The gear next to the motor in a mini servo is yours. It turns at about 2,700 rpm on a fixed 1.2 mm steel pin, in grease. Z 0 is its lower face, 0.07 mm above a fixed 3 mm boss. On +X, 6.45 mm away, is the motor's pinion: nine teeth, module 0.3, shift 0.4, 3.45 mm over the tips, Z -0.17 to 1.23. It must be slowed 3.78 times. Also on +X, at 6.75 mm, this gear drives a 34-tooth wheel of module 0.3, shift 0.09, 10.8 mm over the tips, Z 1.3 to 2.6, at a 3.4 times lower speed. On -X, 8.5 mm away, stands a fixed column 5.9 mm thick. The next gear on the pin begins at Z 3.05. The motor's stall gives 0.017 N m on this gear. We need 100,000 a year.

Both mates are on the same side, one above the other, so the wheel is at the bottom and the pinion on top. The ratios give 34 and ten teeth.

The wheel's face is only 0.85 mm, because the driven wheel passes over it and I keep 0.45 mm between them. That is enough here: the motor's 5 N mm at a 1.35 mm pitch radius is 3.7 N. At 10.55 mm over the tips, it clears the fixed column by 8.5 - 5.28 - 2.95 = 0.27 mm.

The pinion runs on up to Z 2.98, which covers the driven wheel's full face and leaves 0.07 mm of end play under the next gear. A shift of 0.45 strengthens its small teeth. Between their roots and the 1.23 mm bore there is 0.64 mm of material.

It is moulded in unfilled acetal. Three gates under the wheel, spaced evenly round the axis, help it to shrink round.

The model, in FreeCAD:

```python
"""First gear. Low on the middle pin: wheel below, pinion above"""

import math
import FreeCAD as App
import Part
from FreeCAD import Vector

# module, teeth, shift, tip_d
WHEEL_1 = (0.3, 34, -0.4, 10.55)
PINION_1 = (0.3, 10, 0.45, 3.8)
PRESSURE_ANGLE, BACKLASH = 20, 0.03
PIN_D = 1.2
GEAR_BORE = PIN_D + 0.03
LEAD_IN = 0.3
END_PLAY = 0.07
PASSING = 0.45
PIN_BOSS_TOP = 17.7
GEAR_1_FACE = 0.85
GEAR_2_FACE = 1.3
GEAR_1_Z = PIN_BOSS_TOP + END_PLAY
GEAR_2_Z = GEAR_1_Z + GEAR_1_FACE + PASSING
GEAR_3_Z = GEAR_2_Z + GEAR_2_FACE + PASSING


def polar(r, angle, z):
    return Vector(r * math.cos(angle), r * math.sin(angle), z)


def teeth(gear, z, thinning=BACKLASH / 2):
    """Involute spur teeth with round roots at height z; a tooth points along X."""
    m, n, shift, tip_d = gear
    pressure = math.radians(PRESSURE_ANGLE)
    base, tip, root = m * n / 2 * math.cos(pressure), tip_d / 2, m * (n / 2 - 1.25 + shift)
    foot = root + 0.25 * m
    start = max(base, foot)

    def half(r):
        roll = math.acos(min(base / r, 1))
        thickness = math.pi / 2 + 2 * shift * math.tan(pressure) - thinning / m
        return thickness / n + math.tan(pressure) - pressure - math.tan(roll) + roll

    pitch, flank = 2 * math.pi / n, (start, (start + tip) / 2, tip)
    outline = []
    for k in range(n):
        middle = k * pitch
        rising = [polar(r, middle - half(r), z) for r in flank]
        falling = [polar(r, middle + half(r), z) for r in reversed(flank)]
        foot_in = polar(foot, middle - half(start), z)
        foot_out = polar(foot, middle + half(start), z)
        next_foot = polar(foot, middle + pitch - half(start), z)
        if start > foot:
            outline.append(Part.LineSegment(foot_in, rising[0]))
        outline.append(Part.Arc(*rising))
        outline.append(Part.LineSegment(rising[-1], falling[0]))
        outline.append(Part.Arc(*falling))
        if start > foot:
            outline.append(Part.LineSegment(falling[-1], foot_out))
        outline.append(Part.Arc(foot_out, polar(root, middle + pitch / 2, z), next_foot))
    return Part.Face(Part.Wire([curve.toShape() for curve in outline]))


top = GEAR_3_Z - END_PLAY - GEAR_1_Z
wheel = teeth(WHEEL_1, 0).extrude(Vector(0, 0, GEAR_1_FACE))
pinion = teeth(PINION_1, GEAR_1_FACE).extrude(Vector(0, 0, top - GEAR_1_FACE))
gear = wheel.fuse(pinion)

# The bore, with a lead-in at its mouth
gear = gear.cut(Part.makeCylinder(GEAR_BORE / 2, top))
gear = gear.cut(Part.makeCone(GEAR_BORE / 2 + LEAD_IN, GEAR_BORE / 2, LEAD_IN))

result = gear
Part.show(result)
```
